Four of these hold a drone off the ground. Each starts on the flat underside of an arm, 20 mm wide, and leans outward 12° from upright, which is 6° from square to the arm. Two flat brackets, 20 mm apart, hold it from both sides with M3 bolts 5 and 20 mm along it from the middle of its root, the datum. The foot must stand at least 128 mm lower than the root. A hard landing puts 45 N straight up on the foot. It meets wet grass and grit, and the shop needs 800 a year.

Oblong 6063-T6 tube, 20 x 10 x 1.5 mm, fills the space between the brackets without spacers, and its walls take the bolts' clamp edge-on. It is sawn, drilled in a jig and tumbled.

At 145 mm long and leaning 12°, it puts the foot 143 mm below the root. The root is mitred by 6°, so it bears flat on the arm and the landing load doesn't have to pass through the bolts alone.

The lean turns 45 N into 9.4 N across the leg. At the outer bolt, 125 mm from the foot, that is 1.2 N m on 236 mm³, or 5 MPa. The bolt holes lie on the bending axis, where they cost almost no strength. At 3.1 mm they fit closely, to hold the leg's angle.

The part in CadQuery (millimetres):

```python
"""Leg, drawn foot up: z runs from the middle of its root to the foot, and +x points outward."""

import math

import cadquery as cq

DIHEDRAL = 6  # the arms rise toward their tips in flight
LEG_SPLAY = 12  # from upright
M3_CLOSE = 3.1
TUBE = 20  # arm and leg tubes are drawn with sharp corners
LEG_DEPTH, LEG_WALL, LEG_L = 10, 1.5, 145
LEG_MITRE = LEG_SPLAY - DIHEDRAL
LEG_BOLTS = (5, 20)  # along the leg from its root; close holes in leg, brackets and arm keep the leg's angle

# The mitred root bears on the arm
mitre_rise = LEG_DEPTH / 2 * math.tan(math.radians(LEG_MITRE))
leg = (
    cq.Workplane("XZ")
    .polyline([
        (-LEG_DEPTH / 2, -mitre_rise),
        (LEG_DEPTH / 2, mitre_rise),
        (LEG_DEPTH / 2, LEG_L),
        (-LEG_DEPTH / 2, LEG_L),
    ])
    .close()
    .extrude(TUBE / 2, both=True)
)
bore = (
    cq.Workplane("XY", origin=(0, 0, -LEG_DEPTH))
    .rect(LEG_DEPTH - 2 * LEG_WALL, TUBE - 2 * LEG_WALL)
    .extrude(LEG_L + 2 * LEG_DEPTH)
)
bolts = (
    cq.Workplane("XZ")
    .pushPoints([(0, s) for s in LEG_BOLTS])
    .circle(M3_CLOSE / 2)
    .extrude(TUBE, both=True)
)

result = leg.cut(bore).cut(bolts)
```
